This is the intermediate gear for the wheel and brush drives of a household robot. Eight go in each, 800,000 a year, and I want one part for all places.

It spins free on a fixed 2 mm steel pin. A 12-tooth pinion, module 0.6, 20° pressure angle, profile shift +0.3, drives it at 18 mm centres. It in turn drives gears with shift -0.3: 48 teeth at 18 mm, or 30 teeth at 12.6 mm. Measured from its own lower face, the driven gear lies at 3.7 to 6.7 mm in half of the places and at 3.7 to 9.2 mm in the others. There is 9.85 mm of room along the pin, from 0.1 mm below that lower face to 9.75 mm above it. The worst load is 21 N on the output teeth, when a wheel stalls, over a face of 5.5 mm. It runs greased, at up to 1,500 rpm.

The centres settle the teeth. With module 0.6, 18 mm means 60 teeth in a pair, so the large gear has 48 and the small one 12, a 4:1 step. The small one also fits the 30-tooth gear at 12.6 mm.

Acetal, moulded in one piece, runs well on a steel pin and, with grease, on other plastic gears. At 21 N the small teeth see about 21 / (5.5 × 0.6 × 0.3) = 21 MPa, well inside what acetal takes.

The large gear is 3 mm wide and the small one 6.5 mm. Together they make 9.5 mm, which covers the widest mate and leaves 0.35 mm of end play. A recess 1.3 mm deep in the large gear's face evens out the wall, so it shrinks flatter. The bore is 2.2 mm, free on the pin.

CAD program (CadQuery, mm):

```python
"""Compound gear."""

from math import acos, cos, pi, radians, sin, tan
import cadquery as cq

MODULE, SHIFT, BACKLASH = 0.6, 0.3, 0.12
PINION_TEETH = 12
GEAR_TEETH = 48
GEAR_W = 3
PINION_W = 6.5
GEAR_PIN_D = 2
LEAD_IN = 0.3


def turned(*points):
    """A section of (radius, height) points, revolved about z."""
    return cq.Workplane("XZ").polyline(points).close().revolve(360, (0, 0), (0, 1))


def teeth(count, z):
    """An involute spur outline. A pinion has a tooth on +x, a wheel a gap, so that a row of them meshes."""
    shift, start = (SHIFT, 0) if count == PINION_TEETH else (-SHIFT, pi / count)
    pressure, pitch = radians(20), MODULE * count / 2
    base, tip, root = pitch * cos(pressure), pitch + MODULE * (1 + shift), pitch - MODULE * (1.25 - shift)
    half_tooth = (MODULE * (pi / 2 + 2 * shift * tan(pressure)) - BACKLASH / 2) / (2 * pitch)
    middle = (base + tip) / 2

    def flank(r, tooth, side):
        roll = acos(min(base / r, 1))
        angle = start + 2 * pi * tooth / count + side * (half_tooth + tan(pressure) - pressure - tan(roll) + roll)
        return r * cos(angle), r * sin(angle)

    outline = cq.Workplane("XY", origin=(0, 0, z)).moveTo(*flank(base, 0, -1))
    for k in range(count):
        outline = (
            outline.threePointArc(flank(middle, k, -1), flank(tip, k, -1))
            .lineTo(*flank(tip, k, 1))
            .threePointArc(flank(middle, k, 1), flank(base, k, 1))
            .lineTo(*flank(root, k, 1))
            .lineTo(*flank(root, k + 1, -1))
        )
        if k < count - 1:
            outline = outline.lineTo(*flank(base, k + 1, -1))
    return outline.close()


groove = turned((5.5, GEAR_W), (5.7, GEAR_W - 1.3), (11.3, GEAR_W - 1.3), (11.5, GEAR_W))

# the pin's bore, with a chamfer at its lower mouth
bore_r = (GEAR_PIN_D + 0.2) / 2
bore = turned(
    (0, 0),
    (bore_r + LEAD_IN, 0),
    (bore_r, LEAD_IN),
    (bore_r, GEAR_W + PINION_W),
    (0, GEAR_W + PINION_W),
)

result = (
    teeth(GEAR_TEETH, 0)
    .extrude(GEAR_W)
    .union(teeth(PINION_TEETH, GEAR_W).extrude(PINION_W))
    .cut(groove)
    .cut(bore)
)
```
